Under the grate of a drinks machine, something must catch drips, or a whole 400 ml drink poured without a glass. Datum: x = 0 middle, y = 0 front of the machine's pillars, z = 0 floor of the well it lies in (mm).

- Well: 234 wide, from y = -130 to -3, front corners cut at about 45 degrees, from (±80, -130) to (±117, -90); a tongue 143 wide runs back to y = 40. A pane stands over the tongue's rear end, its face at y = 38.5 and its foot at z = 33. Depth to the grate: 33.
- The grate carries a 2 kg glass and needs support and location at (±26, -45), where it has conical seats for 6 mm spigots.
- Taken out by hand once the grate is off, full, with dry fingers. The machine overhangs to y = -47 from z = 234 up, so it must come up and forwards, about 25 degrees from upright. Finger room is at the sides, round y = -45.
- Rinsed in warm water; spirits and juice.
- 50 a year.

Lifting it forwards decides the shape. A pan with an upright front would jam against the well, so the front leans at the lifting angle, 25 degrees. Elsewhere it follows the well with 0.6 mm play.

It is 30 high with 2 mm walls and holds about 0.8 L, twice the spill. Round y = -45 both sides step in to x = 95 over 46 mm, with an overhanging lip 6 deep. Two fingers hook under it from outside and stay dry.

Two tapered posts, 16 across at the foot and 10 at the top, rise to 33, level with the grate's underside, so their share of the glass's 20 N goes straight down to the floor of the well. A conical spigot on each locates the grate.

At 50 a year I print it in PETG on its floor, with solid skins and a little hot, so that it holds water. The rim is bevelled inwards to lead drips in.

The model, in FreeCAD:

```python
"""Drip pan. Holds 0.8 L, two servings. Its front slopes for lifting out, by a dry grip on each side; two posts prop and locate the grate"""

import math
import FreeCAD as App
import Part
from FreeCAD import Vector

WIDTH = 240
HALF = WIDTH / 2
WALL = 3
TRAY_FRONT, TRAY_SIDE, TRAY_NOSE = -133, -91, 81  # outside of the well's 3 mm wall: front edge, where the cut corners begin, half the front edge
PLINTH_H = 36
WELL_BACK, WELL_HALF = 40, 71.5  # the drip well reaches under the pane
PAN_WALL, PAN_H, PAN_PLAY = 2, 30, 0.6
GRIP_X, GRIP_L, GRIP_LIP = 95, 46, 6  # the pan's sides step in, with a lip for two fingers
SPIGOT_D, SPIGOT_H = 6, 2.4  # on the pan's posts, they locate the grate
LIFT_LEAN = 25  # grate and pan are lifted up and toward the user, clear of the overhang
LIFT_SLOPE = math.tan(math.radians(LIFT_LEAN))
RING_Y = -45
RINGS = [(10, 21), (31, 41.5), (53.5, 66)]  # inner and outer radius of the rings of slots in the grate
POSTS = [(s * (RINGS[0][1] + RINGS[1][0]) / 2, RING_Y) for s in (-1, 1)]  # under the grate


def symmetric(half, z, radius):
    """An outline from its right half, listed front to rear."""
    points = [Vector(x, y, z) for x, y in half + [(-x, y) for x, y in reversed(half)]]
    corners = []
    for i, corner in enumerate(points):
        to_last = (points[i - 1] - corner).normalize()
        to_next = (points[(i + 1) % len(points)] - corner).normalize()
        angle = to_last.getAngle(to_next) / 2
        inward = (to_last + to_next).normalize()
        reach = radius / math.tan(angle)
        corners.append((corner + to_last * reach,
                        corner + inward * (radius / math.sin(angle) - radius),
                        corner + to_next * reach))
    edges = []
    for i, (start, middle, end) in enumerate(corners):
        edges.append(Part.Arc(start, middle, end).toShape())
        edges.append(Part.LineSegment(end, corners[(i + 1) % len(corners)][0]).toShape())
    return Part.Wire(edges)


def well_outline(inset, z, setback=0):
    """The drip well: at full width before the pillars, with a narrower tongue between them."""
    gap = WALL + inset
    mitre = gap * math.tan(math.radians(22.5))
    return symmetric([(TRAY_NOSE - mitre, TRAY_FRONT + gap + setback), (HALF - gap, TRAY_SIDE + mitre + setback), (HALF - gap, -gap),
                      (WELL_HALF - inset, -gap), (WELL_HALF - inset, WELL_BACK - inset)], z, 4)


def grips(profile, reach):
    """A profile in x and z on both sides of the pan, reaching this far to the front and rear of RING_Y."""
    solids = []
    for s in (-1, 1):
        points = [Vector(s * x, RING_Y - reach, z) for x, z in profile]
        solids.append(Part.Face(Part.makePolygon(points + points[:1])).extrude(Vector(0, 2 * reach, 0)))
    return solids


setback = lambda z: (PLINTH_H - WALL - z) * LIFT_SLOPE
outline = lambda wall, z: well_outline(PAN_PLAY + wall, z, setback(z))
lip, post_h = GRIP_X + GRIP_LIP, PLINTH_H - WALL - PAN_WALL

# its rim is bevelled inward, under the pane
room = Part.makeLoft([outline(PAN_WALL, PAN_WALL), outline(PAN_WALL, PAN_H - 2), outline(PAN_WALL / 2, PAN_H)], True, True)
room = room.cut(grips([(GRIP_X - PAN_WALL, 0), (HALF, 0), (HALF, PAN_H), (lip - 1, PAN_H), (GRIP_X - PAN_WALL, PAN_H - 3)],
                      GRIP_L / 2 + PAN_WALL))

pan = Part.makeLoft([outline(0, 0), outline(0, PAN_H)], True, True)
pan = pan.cut(room)
pan = pan.cut(grips([(GRIP_X, 0), (HALF, 0), (HALF, PAN_H), (lip, PAN_H), (lip, PAN_H - 2), (GRIP_X, PAN_H - 2 - GRIP_LIP)],
                    GRIP_L / 2))
for x, y in POSTS:
    post = Part.makeCone(8, 5, post_h, Vector(x, y, PAN_WALL))
    spigot = Part.makeCone(SPIGOT_D / 2, SPIGOT_D / 2 - SPIGOT_H / 2, SPIGOT_H, Vector(x, y, PAN_WALL + post_h))
    pan = pan.fuse([post, spigot])

result = pan.removeSplitter()
Part.show(result)
```
